The spindle that turns a growing crystal runs in a moving head. Its belt pulley lies in a 70 mm pocket that is open at the top. Design the cover. Sizes are from the spindle's axis and the head's top face, with y to the back.

- The top face spans x ±53 and y -50 to 40 mm. It has M4 threads at x ±44, y -41 and 33.
- A lock nut, 38 mm across, stands 4 mm out of the pocket. The rod's M25 thread ends at 6 mm; above that the rod is 23 mm thick.
- A turning water union, 44 mm across, begins at 28 mm.
- A 9 mm stay that keeps the union's body from turning stands on the cover at x -38, y -14. Its M5 screw goes on into the head.
- The spindle turns at up to 40 rpm, in room air.
- Yearly need: 20.

The cover has to close the pocket yet let a turning nut and rod through. A 4 mm plate matches the head's 106 x 90 mm top, with holes for the four M4 screws and for the stay's M5 screw.

A raised cone in the middle houses the nut. Its inside is 42 mm wide and 12 mm high, which leaves 2 mm round the nut and 6 mm over the end of the rod's thread. Above that the hole narrows to 24 mm, only 0.5 mm clear of the rod all round. The cover still drops over the rod from above before the union is fitted.

The cone ends at 22 mm, 6 mm below the union. Its foot is 70 mm across, so the 9 mm stay stands 1 mm clear of it on flat plate.

It is mild steel, painted. The cone is turned from bar, then the flange and the recess are milled; 20 a year would not repay a forming tool.

The model, in CadQuery:

```python
"""Head cap."""

import cadquery as cq


def grid(us, vs):
    return [(u, v) for u in us for v in vs]


def about(middle, half):
    return middle - half, middle + half


CLEAR = {4: 4.5, 5: 5.5, 6: 6.6, 8: 9, 10: 11, 12: 13.5, 16: 17.5}
HEAD_X = 53
HEAD_Y = (-50, 40)
HEAD_CAP_T, HEAD_CAP_SCREWS, STAY_AT = 4, grid(about(0, 44), (-41, 33)), (-38, -14)
NUT_ROOM = 42

plate = (
    cq.Workplane("XY", origin=(0, HEAD_Y[0], 0))
    .box(2 * HEAD_X, HEAD_Y[1] - HEAD_Y[0], HEAD_CAP_T, centered=(True, False, False))
    .edges("|Z")
    .fillet(6)
    .faces(">Z")
    .workplane(origin=(0, 0, 0))
    .pushPoints(HEAD_CAP_SCREWS)
    .hole(CLEAR[4])
    .faces(">Z")
    .workplane(origin=(0, 0, 0))
    .pushPoints([STAY_AT])
    .hole(CLEAR[5])
)

hub = (
    cq.Workplane("XZ")
    .polyline([(0, HEAD_CAP_T), (35, HEAD_CAP_T), (29, 22), (0, 22)])
    .close()
    .revolve(360, (0, 0, 0), (0, 1, 0))
)

cap = (
    plate.union(hub)
    .faces("<Z")
    .workplane(origin=(0, 0, 0))
    .cboreHole(24, NUT_ROOM, 12)
)

result = cap
```
